- Divides a power station's chassis lengthwise: 350 bar hydrogen store on one side, electronics on the other. It also props the cover plate midway.
- Datum: X = 0 is the electronics' boundary, minus toward the gas; Y from the wheel-end bulkhead; Z from the tray floor.
- Bulkheads 673 mm apart, with 1.5 mm flanges reaching 18.5 mm inward at top and bottom. Cover at Z 207. Foam will close the ends.
- Tray and cover have M4 holes at X −11, Y 58.5, 238.5, 418.5, 598.5, reached only from outside.
- The hatch's edge, X −17, needs a rest; its catch turns underneath, as far as X −13.
- Cylinder from X −27; heat sink from X 6.
- Shelf: M4 at Z 119, Y 148.5 and 268.5. It brings half a 1.05 kg battery: 103 N downward at 20 g.
- Gas sensor: M4 at Z 168, Y 586.5 and 630.5. Hose and wires: 12 mm grommets at Y 638.5, Z 15 and 123.
- 1,200 yearly.

This is a wall that must also hold up a cover, a hatch edge and one side of a shelf. A channel folded from 1.5 mm 5052 sheet does all of that with two bends and no dies, which suits 1,200 a year.

- **Flanges, 20 mm, toward the gas:** the upper one reaches 3 mm under the hatch's edge and gives the catch 7 mm to turn beneath. Pointing the other way, the lower one would hit the heat sink, 6 mm off.
- **Length 672 mm:** 0.5 mm of play at each bulkhead allows for errors in the folds. The corners are notched 4 mm high to pass the bulkheads' flanges.
- **Clinch nuts:** the screws come from outside, and with the threads fixed in the sheet, nobody has to hold a loose nut inside.
- **Shelf load:** the 103 N acts in the plane of the web, where sheet is stiff.
- **Openings:** apart from the notched ends, which foam closes, and four nut holes, which their screws fill, only two go through to the other bay, both sized for grommets that grip hose and wires.

CAD program (FreeCAD, mm):

```python
"""Partition. Parts the high-pressure store from stack and electrics; its flanges point into the gas bay.

The solid's X and Z start at the brief's datum, but Y = 0 lies 318.5 from the wheel-end bulkhead: add 318.5 for the brief's Y.
Places among the constants also need 10 taken off X and 213 added to Z.
"""

import FreeCAD as App
import Part
from FreeCAD import Vector

UP = Vector(0, 0, 1)
LEFT = Vector(-1, 0, 0)
SIDES = (-1, 1)
CLINCH = {3: (4.2, 6.3, 1.5), 4: (5.4, 7.9, 2), 5: (6.4, 8.7, 2)}  # shank, body, high
SHEET, PLATE, HEAVY = 1.5, 2, 3
FLANGE, FLANGE_HOLE = 20, 11
TRAY_Z = -215
TRAY_Y = (-320, 356)
FLOOR = TRAY_Z + PLATE
DECK_Z = -6
BAY_H = DECK_Z - FLOOR
BAY_Y = (TRAY_Y[0] + SHEET, TRAY_Y[1] - SHEET)
PARTITION_X = 10
SPINE_X = PARTITION_X - FLANGE_HOLE
PARTITION_SCREWS = [(SPINE_X, y) for y in (-260, -80, 100, 280)]
GROMMET_HOLE = 12
SHELF_Z = -104
SHELF_SCREW_Y = (-170, -50)
SHELF_SIDE_Z = SHELF_Z + 10
SOLENOID_PORT = 15
SOLENOIDS = [(-62, 320), (187, 180)]  # gas valves, X and Y; hose and wires pass the wall at the first one's Y
GROMMETS = [(SOLENOIDS[0][1], FLOOR + SOLENOID_PORT), (SOLENOIDS[0][1], -90)]  # Y and Z: hose, wires
SENSOR_AT = (290, -45)
SENSOR_SCREW = 22
SENSOR_SCREWS = [(SENSOR_AT[0] + s * SENSOR_SCREW, SENSOR_AT[1]) for s in SIDES]


def slab(width, length, z0, z1, at=(0, 0)):
    """A block from z0 to z1, centred on that point."""
    return Part.makeBox(width, length, z1 - z0, Vector(at[0] - width / 2, at[1] - length / 2, z0))


def pegs(points, way, d, length):
    """Round bars that start at the points and run that way."""
    return [Part.makeCylinder(d / 2, length, Vector(*p), way) for p in points]


def at_z(points, z):
    return [(x, y, z) for x, y in points]


def sheet_holes(points, d, z=0, t=HEAVY):
    return pegs(at_z(points, z), UP, d, t)


def rounded_bar(inset, radius, y0, y1):
    """A bar from the flange tips to the inset back, with its two long back edges rounded."""
    bar = Part.makeBox(FLANGE - inset, y1 - y0, BAY_H - 2 * inset, Vector(-FLANGE, y0, inset))
    back = [e for e in bar.Edges if abs(e.CenterOfMass.x + inset) < 1e-6 and abs(e.CenterOfMass.y - (y0 + y1) / 2) < 1e-6
            and abs(e.Length - (y1 - y0)) < 1e-6]
    return bar.makeFillet(radius, back)


def channel(y0, y1):
    """The partition's C section, with its back on x = 0."""
    return rounded_bar(0, 2 * SHEET, y0, y1).cut(rounded_bar(SHEET, SHEET, y0, y1))


spine = lambda points: [(-FLANGE_HOLE, y) for _, y in points]
web = lambda points: [(0, y, z - FLOOR) for y, z in points]

partition = channel(BAY_Y[0] + 0.5, BAY_Y[1] - 0.5)
partition = partition.cut([slab(2 * FLANGE + 2, 2 * FLANGE + 2, z, z + 2 * SHEET + 1, (0, y))
                           for y in TRAY_Y for z in (0, BAY_H - 2 * SHEET - 1)])
holes = sheet_holes(spine(PARTITION_SCREWS), CLINCH[4][0])
holes += sheet_holes(spine(PARTITION_SCREWS), CLINCH[4][0], BAY_H - SHEET)
holes += pegs(web([(y, SHELF_SIDE_Z) for y in SHELF_SCREW_Y] + SENSOR_SCREWS), LEFT, CLINCH[4][0], SHEET)
holes += pegs(web(GROMMETS), LEFT, GROMMET_HOLE, SHEET)
partition = partition.cut(holes)

result = partition
Part.show(result)
```
